The cover of a 480 V rectifier module, 200,000 a year and V-0 rated, holds three loose M5 square nuts (8 mm across flats, 4 mm thick) against 3 Nm, under copper tabs with undersides 28.79 mm above the heat sink, and gives at least 10 mm of surface path between the 10 mm wide tabs. From the middle of the module the screws stand at 25, 5 and −15 mm with tips down to 20 mm, and the tabs' 10 × 1.21 mm risers, up to 1 mm out of place, come up 6.6 mm behind the centreline and are folded forward once the nuts are in. It closes a frame whose top is at 21.5 mm (24 mm beyond x = 30) and whose 64.8 × 17.8 mm opening has end ledges facing down at 14.3 mm, over gel at 12.5 mm and, at the back, wet epoxy up to 17 mm, held by a lengthwise dam 3.4 to 4.6 mm behind the centreline with its top at 17.5 mm; beyond x = −26.5 it keeps places for two 2.8 mm signal tabs, closed for now.

The nuts need pockets that resist twist but carry no clamp load. Glass-filled PBT, injection moulded with slides for the hooks, suits that.

Each pocket is 8.3 mm square and 4.3 mm deep, so the nut can rise against its tab. At 3 Nm its four corners press with about 200 N each. A blind well to 19.3 mm clears the screw's tip.

Guides hold the riser's edges with 0.15 mm of play, and 30° funnels below gather risers that stand out of place. The tabs' seats fall 2° toward the front, so that the tabs can be overbent.

Grooves 2.1 mm deep lengthen the 10 mm surface path to over 12 mm. Corner keys pass the twist to the frame, and two tongues reach 3 mm into the epoxy.

The snap hooks are 0.8 mm thick at the barb. The shorter bends 0.5 mm over 7.35 mm, about 1.2% strain, and both end just above the gel. The signal pockets have blind slots 0.5 mm deep.

The part in build123d (millimetres):

```python
"""Lid."""

from functools import cache
from math import radians, tan
from build123d import *

WIDTH = 20.8
HEIGHT = 30
TERMINAL_PITCH, MIDDLE_X = 20, 5
TERMINAL_X = [MIDDLE_X + i * TERMINAL_PITCH for i in (1, 0, -1)]
SEATS = [(x, 0) for x in TERMINAL_X]
WALL, DRAFT, PLAY = 1.3, 0.6, 0.1
SIDE_PLAY, END_PLAY = 0.15, 0.2  # a side, across and along the mouldings
SEAM_Z = 21.5
STEP_Z = 24
BOX_L = 67.4
STEP_X = 29.5
STEP_RUN = 0.5
ROOM_L, ROOM_W, INSIDE_R = BOX_L - 2 * WALL, 17.8, 0.6
LID_L, LID_W, LID_CHAMFER, LID_R = 67.2, 20.1, 0.6, 0.4
GROOVE_FLOOR, GROOVE_DEPTH, GROOVE_ANGLE = 2.8, 2.1, 10
GROOVES = [(x - TERMINAL_PITCH / 2, 0) for x in TERMINAL_X[:2]]
DECK_X, DECK_Z, POCKET_Z, POCKET_WALL, RIB_T = -26.5, 25.3, 22.5, 0.9, 1.6
GATE_SLOT_L, GATE_SLOT_W, GATE_SLOT_X, GATE_SLOT_Y, GATE_SLOT_PITCH = 3.2, 0.8, -30.2, 5, 2
GATE_SLOT_DEPTH = 0.5  # blind
NUT_POCKET_AF, NUT_POCKET_DEPTH, NUT_POCKET_R, NUT_WALL = 8.3, 4.3, 0.4, 1.7
BOSS_Z, WELL_D, WELL_Z = 23, 5.8, 19.3
GUIDE_X, GUIDE_W, FUNNEL_H, FUNNEL_ANGLE = 5.2, 4.4, 1.5, 30
SEAT_FALL, SEAT_PLAY = 2, 0.3  # degrees that a tab is overbent as it is folded, and its room
BARRIER_T, BARRIER_Z, TONGUE_W, TONGUE_Z = 1.2, 18, 3, 14
LONG_KEY, SHORT_KEY, KEY_T, KEY_Z = 6.5, 1.8, 1.6, 19.5
HOOK_W, HOOK_T, BARB, BARB_H, BARB_LAND, CATCH_Z, CATCH_PLAY = 4.4, 0.8, 0.5, 1.5, 0.3, 14.3, 0.15
TAB_W, TAB_T, TAB_FRONT, TAB_CORNER, RISER_Y, TAB_R = 10, 1.21, -6.2, 1.5, 6.6, 1.1
SLOT_PLAY = 0.15
LID_Z = HEIGHT - TAB_T
ROOF_Z = LID_Z - WALL
SLOPE = tan(radians(DRAFT))
HOOK_X = ROOM_L / 2 - SLOPE * (STEP_Z - CATCH_Z) - END_PLAY
SEAM = [(-BOX_L / 2, SEAM_Z), (STEP_X, SEAM_Z), (STEP_X + STEP_RUN, STEP_Z), (BOX_L / 2, STEP_Z)]


def lid_hollow():
    with BuildPart() as hollow:
        with BuildSketch(Plane.XY.offset(SEAM_Z)), Locations(((DECK_X + WALL + HOOK_X) / 2, 0)):
            RectangleRounded(HOOK_X - DECK_X - WALL, ROOM_W - 2 * (SIDE_PLAY + PLAY), INSIDE_R)
        extrude(amount=ROOF_Z - SEAM_Z, taper=DRAFT)
        with BuildSketch(Plane.XY.offset(LID_Z - GROOVE_DEPTH - WALL)), Locations(GROOVES):
            Rectangle(GROOVE_FLOOR + 2 * WALL, LID_W)
        extrude(amount=GROOVE_DEPTH, taper=-GROOVE_ANGLE, mode=Mode.SUBTRACT)
    return hollow.part


def nut_seats():
    """Square pockets over blind wells for the screws' tips."""
    with BuildPart() as seats:
        with BuildSketch(Plane.XY.offset(LID_Z)), Locations(SEATS):
            RectangleRounded(NUT_POCKET_AF, NUT_POCKET_AF, NUT_POCKET_R)
        extrude(amount=-NUT_POCKET_DEPTH, taper=DRAFT)
        with BuildSketch(Plane.XY.offset(LID_Z)), Locations(SEATS):
            Circle(WELL_D / 2)
        extrude(amount=WELL_Z - LID_Z, taper=DRAFT)
    return seats.part


def spigot(z):
    """The outline within which the lid enters the frame, at height z."""
    grow = 2 * SLOPE * (z - STEP_Z)
    with BuildSketch() as outline:
        RectangleRounded(ROOM_L - 2 * END_PLAY + grow, ROOM_W - 2 * SIDE_PLAY + grow, INSIDE_R)
    return outline.sketch


@cache
def make_lid():
    with BuildPart() as lid:
        with BuildSketch(Plane.XY.offset(SEAM_Z)):
            Rectangle(LID_L, LID_W)
        extrude(amount=LID_Z - SEAM_Z, taper=DRAFT)
        with BuildSketch(Plane.XZ):  # the gate deck and the seam's step
            Polygon((-BOX_L / 2, DECK_Z), (DECK_X, DECK_Z), (DECK_X + SLOPE * (LID_Z - DECK_Z), LID_Z),
                    (-BOX_L / 2, LID_Z), align=None)
            Polygon((BOX_L / 2, SEAM_Z), *SEAM[:0:-1], align=None)
        extrude(amount=LID_W, both=True, mode=Mode.SUBTRACT)
        with BuildSketch(Plane.XY.offset(LID_Z - GROOVE_DEPTH)), Locations(GROOVES):  # creepage grooves
            Rectangle(GROOVE_FLOOR, WIDTH)
        extrude(amount=GROOVE_DEPTH, taper=-GROOVE_ANGLE, mode=Mode.SUBTRACT)
        fillet(lid.edges(Select.LAST).filter_by(Axis.Y).group_by(Axis.Z)[0], LID_R)
        chamfer(lid.edges().group_by(Axis.Z)[-1], LID_CHAMFER)
        for end in (0, -1):
            fillet(lid.faces().sort_by(Axis.X)[end].edges().group_by(Axis.Z)[1], LID_R)

        # Two gate pockets, parted by a rib; their slots stay shut in a diode module
        deck_l = LID_L / 2 + DECK_X
        with BuildSketch(Plane.XY.offset(DECK_Z)), Locations((DECK_X, 0)):
            Rectangle(deck_l - POCKET_WALL, LID_W - 2 * POCKET_WALL, align=(Align.MAX, Align.CENTER))
        extrude(amount=POCKET_Z - DECK_Z, taper=DRAFT, mode=Mode.SUBTRACT)
        with BuildSketch(Plane.XY.offset(POCKET_Z)) as rib:
            with Locations((PLAY - LID_L / 2, 0)):
                Rectangle(deck_l + WALL, RIB_T, align=(Align.MIN, Align.CENTER))
            fillet(rib.vertices().group_by(Axis.X)[0], LID_CHAMFER)
        extrude(amount=LID_Z - POCKET_Z, taper=DRAFT)
        with BuildSketch(Plane.XY.offset(POCKET_Z)):
            with Locations((GATE_SLOT_X, GATE_SLOT_Y), (GATE_SLOT_X, -GATE_SLOT_Y)):
                with GridLocations(0, GATE_SLOT_PITCH, 1, 3):
                    Rectangle(GATE_SLOT_L, GATE_SLOT_W)
        extrude(amount=-GATE_SLOT_DEPTH, mode=Mode.SUBTRACT)
        add(lid_hollow(), mode=Mode.SUBTRACT)

        # A boss round each nut, tied to the back wall by two guides that hold the riser's edges
        with BuildSketch(Plane.XY.offset(ROOF_Z)):
            with Locations(SEATS):
                RectangleRounded(NUT_POCKET_AF + 2 * NUT_WALL, NUT_POCKET_AF + 2 * NUT_WALL, INSIDE_R)
                with Locations((-GUIDE_X, NUT_POCKET_AF / 2), (GUIDE_X, NUT_POCKET_AF / 2)):
                    Rectangle(GUIDE_W, LID_W, align=(Align.CENTER, Align.MIN))
            add(spigot(ROOF_Z), mode=Mode.INTERSECT)
        extrude(amount=BOSS_Z - ROOF_Z, taper=DRAFT)
        with BuildSketch(Plane.XY.offset(BOSS_Z)), Locations(SEATS):
            Circle(WELL_D / 2 + WALL)
        extrude(amount=WELL_Z - WALL - BOSS_Z, taper=DRAFT)
        add(nut_seats(), mode=Mode.SUBTRACT)

        # The risers' slots: rounded where the tab is folded, and with a funnel below
        slot_l, slot_w, grow = TAB_W + 2 * SLOT_PLAY, TAB_T + 2 * SLOT_PLAY, 2 * SLOPE * (LID_Z - BOSS_Z - FUNNEL_H)
        with BuildSketch(Plane.XY.offset(LID_Z)), Locations(SEATS), Locations((0, RISER_Y)):
            Rectangle(slot_l, slot_w)
        extrude(amount=BOSS_Z - LID_Z, taper=-DRAFT, mode=Mode.SUBTRACT)
        fillet(lid.edges(Select.LAST).group_by(Axis.Z)[-1].group_by(Axis.Y)[0], TAB_R)
        with BuildSketch(Plane.XY.offset(BOSS_Z + FUNNEL_H)), Locations(SEATS), Locations((0, RISER_Y)):
            Rectangle(slot_l + grow, slot_w + grow)
        extrude(amount=-FUNNEL_H, taper=-FUNNEL_ANGLE, mode=Mode.SUBTRACT)

        # The tabs' seats fall toward the front
        with BuildSketch(Plane((0, NUT_POCKET_AF / 2, LID_Z)).rotated((SEAT_FALL, 0, 0))) as seats:
            with Locations(SEATS):
                Rectangle(TAB_W + 2 * SEAT_PLAY, NUT_POCKET_AF / 2 - TAB_FRONT + SEAT_PLAY,
                          align=(Align.CENTER, Align.MAX))
            chamfer(seats.vertices().group_by(Axis.Y)[0], TAB_CORNER)
        extrude(amount=WALL, mode=Mode.SUBTRACT)

        # Barriers between the terminals lead the lid into the frame, and their tongues set in the epoxy
        root, front, back = ROOF_Z - GROOVE_DEPTH, RISER_Y - TONGUE_W / 2, RISER_Y + TONGUE_W / 2
        with BuildPart():
            with BuildSketch(Plane.XY.offset(root)):
                with Locations(GROOVES):
                    Rectangle(BARRIER_T, LID_W)
                add(spigot(root), mode=Mode.INTERSECT)
            extrude(amount=TONGUE_Z - root, taper=DRAFT)
            with BuildSketch(Plane.YZ):
                Polygon((-back, BARRIER_Z), (front - PLAY, BARRIER_Z), (front, TONGUE_Z), (back - PLAY, TONGUE_Z),
                        (back, BARRIER_Z), (LID_W / 2, root), (-LID_W / 2, root), align=None)
            extrude(amount=LID_L, both=True, mode=Mode.INTERSECT)

        for side, root, key_l in ((-1, SEAM_Z, LONG_KEY), (1, ROOF_Z, SHORT_KEY)):
            # Keys, which pass the terminals' torque to the frame's stiff corners
            with BuildSketch(Plane.XY.offset(root)):
                with Locations((side * ROOM_L / 2, 0)), GridLocations(0, ROOM_W, 1, 2):
                    Rectangle(2 * key_l, 2 * KEY_T)
                add(spigot(root), mode=Mode.INTERSECT)
            extrude(amount=KEY_Z - root, taper=DRAFT)

            # A snap hook, which ends above the gel
            barb, reach = CATCH_Z - CATCH_PLAY, END_PLAY + BARB
            lean, tip = SLOPE * (root - barb), barb - BARB_H
            hook = [(lean, root), (-HOOK_T - lean, root), (-HOOK_T, barb), (END_PLAY - HOOK_T, tip), (0, tip),
                    (reach, barb - BARB_LAND), (reach, barb), (0, barb)]
            with BuildSketch(Plane.XZ):
                Polygon(*[(side * (HOOK_X + x), z) for x, z in hook][::side], align=None)
            extrude(amount=HOOK_W / 2, both=True)
        with BuildSketch(Plane.XY.offset(ROOF_Z)), Locations((HOOK_X, 0)):  # a web from the end boss to its hook
            Rectangle(NUT_WALL, HOOK_W, align=(Align.MAX, Align.CENTER))
        extrude(amount=BOSS_Z - ROOF_Z)
    return lid.part


result = make_lid()
```
